This is the sliding jaw of a miniature air gripper, to which the customer bolts a finger. From the middle of the finger face, the finger needs four M3 threads on 12 x 9 mm with 5 mm complete, two 2 mm dowels 12 mm apart along the stroke, and a key slot 3.15 x 1.52 mm across it. Behind the face, a channel 15.2 mm wide begins at 3.27 mm and ends at 13.67. Two rows of 1.5 mm rollers on each side run on 90° flanks that must meet 10.07 mm behind the face and 3.18 mm either side of the middle. A 3.18 mm drive pin stands out of the back and takes 60.6 N, 25.5 mm behind the face. The finger's tip, 25 mm out, sees 80 N along the stroke or 57 N across it. A thin plate, held by an M2.5 screw, closes each end of the roller tracks. Yearly need: 4,000.

Rolling contact needs hard flanks, while the pin's press fit and the threads want a tough core. 16MnCr5 gives both: the jaw is milled and tapped soft, case hardened on the flanks, ground, and thinly nickel plated.

The plate in front is 21 x 22.4 mm and 3 mm thick, which leaves 0.27 mm to the channel's edge. Behind it the neck is 14.4 mm wide, 0.4 mm clear of each wall, with a 0.76 mm radius under the plate.

Each vee ends in a round root of 1.6 mm diameter, so the grinding wheel runs out freely and there is no sharp notch. The pin sits 6 mm deep in a hole 0.01 mm under its size; 1.7 mm of metal stays between it and each root.

A 0.5 mm rebate at each end takes the closing plate and stops it turning on its single screw.

The model, in CadQuery:

```python
"""Jaw."""

from math import radians, sqrt, tan
import cadquery as cq

LIGHT_PRESS = -0.01
TAP_LEAD = 1.5  # pitches: a bottoming tap's lead
DRILL_POINT = 140


def tapped(d, pitch, full, drilled, mouth):
    """A blind thread that is complete to the depth full; the tap's lead goes on below it."""
    return d, full + TAP_LEAD * pitch, d - pitch, drilled, mouth


CHANNEL_W, FLOOR_Y = 15.2, -21.0
WALL = CHANNEL_W / 2
FACE_Y = -34.67
BACK_Y = FLOOR_Y - 0.2
JAW_L, JAW_W, JAW_PLATE, JAW_CHAMFER = 21.0, 22.4, 3.0, 0.5
JAW_H = BACK_Y - FACE_Y
NECK_Z, LIP_Z, NECK_R = WALL - 0.4, WALL - 1.5, 0.76
KEY_W, KEY_DEPTH, KEY_BREAK = 3.15, 1.52, 0.15
FINGER_X, FINGER_Z = 6.0, 4.5
# holes: d, depth, drill, drilled, mouth
FINGER_THREAD = tapped(3, 0.5, 5.0, 6.35, 3.3)  # ISO M3, for the user's fingers; the drill stays 0.8 off the vee's flank
FINGER_DOWEL = (2, 3.6, 1.85, 4.2, 2.3)  # 2 H7
FINGER_THREADS = [(i * FINGER_X, k * FINGER_Z) for i in (-1, 1) for k in (-1, 1)]
FINGER_DOWELS = [(i * FINGER_X, 0) for i in (-1, 1)]
PIN_D = 3.18
PIN_DRILL = 3.0
PIN_SEAT = (PIN_D + LIGHT_PRESS, 6.0, PIN_DRILL, 6.7, 3.8)  # left soft; the fit puts 150 MPa on the vees' round roots
WAY_Y = -24.6
WAY_APEX = 2.3
ROLLER_D = 1.5
VEE_Y, VEE_Z = WAY_Y - FACE_Y, WALL - WAY_APEX - ROLLER_D * sqrt(2)  # where the jaw's flanks would meet
NECK_Y = VEE_Y - (NECK_Z - VEE_Z)
RELIEF_D, RELIEF_Z = 1.6, VEE_Z + 0.9  # the vee's round root, a relief for the grinding wheel
REBATE = 0.5
RACE_L = JAW_L - 2 * REBATE
SHIELD_SCREW_D = 2.5
SHIELD_THREAD = (SHIELD_SCREW_D, 4.4, 2.05, 5.2, 2.8)


def cutter(d, depth, drill, drilled, mouth):
    """The room that a hole takes, from z = 0 downward."""
    r, lead, tip = d / 2, (mouth - d) / 2, drill / 2 / tan(radians(DRILL_POINT / 2))
    points = [(0, 0), (r + lead, 0), (r, -lead), (r, -depth), (drill / 2, -depth), (drill / 2, -drilled), (0, -drilled - tip)]
    return cq.Workplane("XZ").polyline(points).close().revolve(360, (0, 0, 0), (0, 1, 0))


def facing(points, way):
    """Places on a face that looks that way."""
    return [cq.Plane(origin=p, normal=way).location for p in points]


def both_sides(half):
    """An outline (y, z) that is the same below the middle plane as above it."""
    return [*half, *[(y, -z) for y, z in reversed(half)]]


edge, root = JAW_W / 2, RELIEF_D / 4
key = [(KEY_W / 2 + KEY_BREAK, 0), (KEY_W / 2, KEY_BREAK), (KEY_W / 2, KEY_DEPTH)]
section = both_sides([
    (0, edge - JAW_CHAMFER), (JAW_CHAMFER, edge), (JAW_PLATE, edge), (JAW_PLATE, NECK_Z), (NECK_Y, NECK_Z),
    (VEE_Y - root, VEE_Z + root), (VEE_Y + root, VEE_Z + root), (VEE_Y + LIP_Z - VEE_Z, LIP_Z), (JAW_H, LIP_Z)])

jaw = (
    cq.Workplane("YZ")
    .polyline(section).close()
    .extrude(JAW_L / 2, both=True)
    .edges(
        cq.selectors.NearestToPointSelector((0, JAW_PLATE, NECK_Z))
        + cq.selectors.NearestToPointSelector((0, JAW_PLATE, -NECK_Z))
    )
    .fillet(NECK_R)
)
jaw = jaw.cut(
    cq.Workplane("YZ")
    .pushPoints([(VEE_Y, k * RELIEF_Z) for k in (-1, 1)])
    .circle(RELIEF_D / 2)
    .extrude(JAW_L / 2, both=True)
)
# rebates that clock the shields
jaw = jaw.cut(
    cq.Workplane("XY")
    .pushPoints([(i * JAW_L / 2, NECK_Y) for i in (-1, 1)])
    .box(2 * REBATE, JAW_H, JAW_W, centered=(True, False, True))
)
# key slot for the finger
jaw = jaw.cut(
    cq.Workplane("XY")
    .polyline([*key, *[(-x, y) for x, y in reversed(key)]]).close()
    .extrude(JAW_W, both=True)
)
for hole, places in (
        (FINGER_THREAD, facing([(x, 0, z) for x, z in FINGER_THREADS], (0, -1, 0))),
        (FINGER_DOWEL, facing([(x, 0, z) for x, z in FINGER_DOWELS], (0, -1, 0))),
        (PIN_SEAT, facing([(0, JAW_H, 0)], (0, 1, 0))),
        (SHIELD_THREAD, [place for i in (-1, 1) for place in facing([(i * RACE_L / 2, VEE_Y, 0)], (i, 0, 0))])):
    room = cutter(*hole).val()
    for place in places:
        jaw = jaw.cut(cq.Workplane(obj=room.moved(place)))

result = jaw
```
